Two motor wires leave through the floor of a toy's battery box, right above a flywheel. This part keeps them up in their grooves. Datum: the floor's underside, on the spin axis; x sideways, y backward.

- The 1 mm wires come out at x = ±4.5 to ±6.7, y = -10.6, and run outward between ribs that reach 1.15 mm down, at x = ±9 to ±11.
- The 1.3 mm floor has two windows at x = ±6.4 to ±8.15, 2.6 mm wide about y = -13.9.
- At each window's outer edge stands a post, 1.6 mm wide, whose top is 4.88 mm above the datum.
- A disc of 34 mm spins 3.3 mm below the datum; within 6.1 mm of the axis, spinning parts reach to 1.5 mm below.
- Fitted from below by a child, without tools. 50,000 a year.

A loose wire would touch the flywheel, so I cover both runs with one plate, 24 by 7.7 mm and 1.1 mm thick. It bears on the ribs, with its underside 2.25 mm below the floor, which leaves 1.05 mm to the spinning disc. Its near edge stays 8.8 mm from the axis.

Ribs and hooks alone wouldn't keep that gap. Both hooks stand beyond the ribs, and with just over 0.2 mm of play in the 1.3 mm floor they could tip by over 8°. Pressed down by the wires, the near edge would then come within 0.3 mm of the disc, and moulding tolerances could use that up. So the plate has two pads on top at its far edge, 1.15 mm high and 1 mm deep, at x = ±4 to ±6. They bear on the floor, 3.4 mm behind the near sides of the posts. The barbs' 0.12 mm of play then lets the near edge sink by only 0.12 · 7.7 / 3.4 = 0.27 mm, so it stays over 0.7 mm clear.

Two hooks pass through the windows and catch on the posts with 0.12 mm of play. Each is at most 1.1 mm thick and free over 6.15 mm. Its barb has to give 0.45 mm, so the strain is at most 1.5 · 1.1 · 0.45 / 6.15² = 2%, which polycarbonate takes.

It is injection moulded. A window in the plate outside each hook lets the mould reach the barb's underside, so no slide is needed. The window's free sides lean 3° where the mould's halves shut. The hooks stand 7.65 mm above the plate, and without draft they would drag in the mould. So their faces lean 0.5°, which takes at most 0.07 mm off each. They thin toward the tip; only the outer face, where the mould shapes it through the window, thins toward the plate. There it is set back by 0.05 mm at the barb and 0.15 mm at the plate, behind the faces beside it, so that nothing catches on the mould.

CAD program (CadQuery, mm):

```python
"""Wire retainer."""

from math import radians, tan
import cadquery as cq

LEAST_DRAFT = 0.5
SHUT_DRAFT = 3  # of windows, where the mould's halves shut on each other
SIDES = (-1, 1)
LEAD_Y = -10.6
RETAINER_X, RETAINER_Y, RETAINER_W, RETAINER_BARB_W, RETAINER_CATCH, RETAINER_LEVEL = 8.1, -13.9, 2.4, 1.6, 5, -1.15
RETAINER_UNDER = RETAINER_LEVEL - 1.1
BARB = 0.5


def lean(height, draft=SHUT_DRAFT):
    return height * tan(radians(draft))


def window(back, face, y, width, start, end, back_draft=0.0):
    """The room through which the mould reaches a barb or ledge at the second level, from x = back to face. Its three open sides lean."""
    flare = lean(end - start)
    foot_back, foot_face = back - lean(end - start, back_draft), face + flare
    return (
        cq.Workplane("XY", origin=(0, 0, start))
        .moveTo((foot_back + foot_face) / 2, y)
        .rect(foot_face - foot_back, width + 2 * flare)
        .workplane(offset=end - start)
        .moveTo((back + face) / 2, y)
        .rect(face - back, width)
        .loft(ruled=True)
    )


def retainer_windows():
    """They cut a little into the hooks, whose outer faces thin toward the plate there."""
    right = window(RETAINER_X - 0.1, RETAINER_X + BARB + 0.6, RETAINER_Y, RETAINER_BARB_W, RETAINER_UNDER, RETAINER_CATCH, LEAST_DRAFT)
    return [right, right.mirror("YZ")]


x, catch, under = RETAINER_X, RETAINER_CATCH, RETAINER_UNDER
y0, y1 = RETAINER_Y - 2.6, LEAD_Y + 1.8

plate = (
    cq.Workplane("XY", origin=(0, (y0 + y1) / 2, under))
    .rect(24, y1 - y0)
    .extrude(RETAINER_LEVEL - under)
    .edges("|Z")
    .fillet(1.2)
)

# bears on the floor, so that the plate can't tip toward the flywheel
feet = (
    cq.Workplane("XY", origin=(0, 0, RETAINER_LEVEL))
    .pushPoints([(s * 5, RETAINER_Y - 2.1) for s in SIDES])
    .rect(2, 1)
    .extrude(-RETAINER_LEVEL)
)

hooks = (
    cq.Workplane("XY", origin=(0, 0, RETAINER_LEVEL))
    .pushPoints([(s * (x - 0.55), RETAINER_Y) for s in SIDES])
    .rect(1.1, RETAINER_W)
    .extrude(catch + 1.5 - RETAINER_LEVEL, taper=LEAST_DRAFT)
)

barb = (
    cq.Workplane("XZ", origin=(0, RETAINER_Y, 0))
    .polyline([(x - 0.5, catch), (x + BARB, catch), (x + BARB, catch + 0.3), (x - 0.1, catch + 1.5), (x - 0.5, catch + 1.5)])
    .close()
    .extrude(RETAINER_BARB_W / 2, both=True)
)

result = plate.union(feet).union(hooks).union(barb).union(barb.mirror("YZ"))
for room in retainer_windows():
    result = result.cut(room)
```
